The nose of an air nipper has two aluminium cheeks with an M4 pivot bolt across them. The bolt comes out at every blade change, so the soft cheeks need protection.
- Cheek: 6 mm hole through 2.35 mm of metal, its outer edge broken by 0.3 mm; 10 mm counterbore outside.
- Inside the cheek a clamped pivot bears on the aluminium; nothing may stand out there.
- Bolt: 4 mm shank with a 9 mm head on one cheek; nut and toothed lock washer, 8 mm across, on the other. The same piece must suit both.
- Loads: about 3.7 kN of clamping, and 377 N across the hole at each stroke.
- It must stay in place when the bolt is out.
- 2,000 a year, two to a tool.

Clamping force and side load both reach the cheek here, so the bush has a flange and a shank.

The flange is 9.5 mm across and 0.8 mm thick. It fits the counterbore and spreads the 3.7 kN over about 37 mm² of aluminium, or 100 MPa. The shank is 6.025 mm for a light press fit that holds it when the bolt is out. At 2.2 mm long it ends 0.15 mm short of the inner face, so the cheek itself meets the pivot. The bore is 4.1 mm, chamfered at both ends to lead the bolt in.

C45 is left soft, because the lock washer's teeth must bite into the flange; a hardened face would let them slide. The bush is turned and reamed from bar, then ground on the press seat.

The model, in OpenSCAD:

```openscad
// Cheek bush. Origin under the flange; the shank points to -Z.

$fn = 96;

EDGE = 0.3;  // edge break and small lead-in
BLADE_T = 11.9;
RIVET_PROUD = 0.15;  // the pivot stands out of the blades by this on each side, so that the nut clamps it and leaves them free
SET_T = BLADE_T + 2 * RIVET_PROUD;
SLOT_W = SET_T + 0.1;
RECESS_Y = 8.5;
BOLT_HOLE_D = 4.1;
BUSH_D = 6;
BUSH_PRESS = 0.025;
BUSH_FLANGE_D = 9.5;
BUSH_FLANGE_T = 0.8;
BUSH_L = RECESS_Y - SLOT_W / 2 - 0.15;  // ends short of the slot

module bush() {
    shank_r = (BUSH_D + BUSH_PRESS) / 2;
    flange_r = BUSH_FLANGE_D / 2;
    hole_r = BOLT_HOLE_D / 2;

    rotate_extrude()
        polygon([
            // shank
            [hole_r + EDGE, -BUSH_L],
            [shank_r - EDGE, -BUSH_L],
            [shank_r, -BUSH_L + EDGE],
            [shank_r, 0],
            // flange
            [flange_r, 0],
            [flange_r, BUSH_FLANGE_T],
            // bolt hole, countersunk at both ends
            [hole_r + EDGE, BUSH_FLANGE_T],
            [hole_r, BUSH_FLANGE_T - EDGE],
            [hole_r, -BUSH_L + EDGE],
        ]);
}

bush();
```
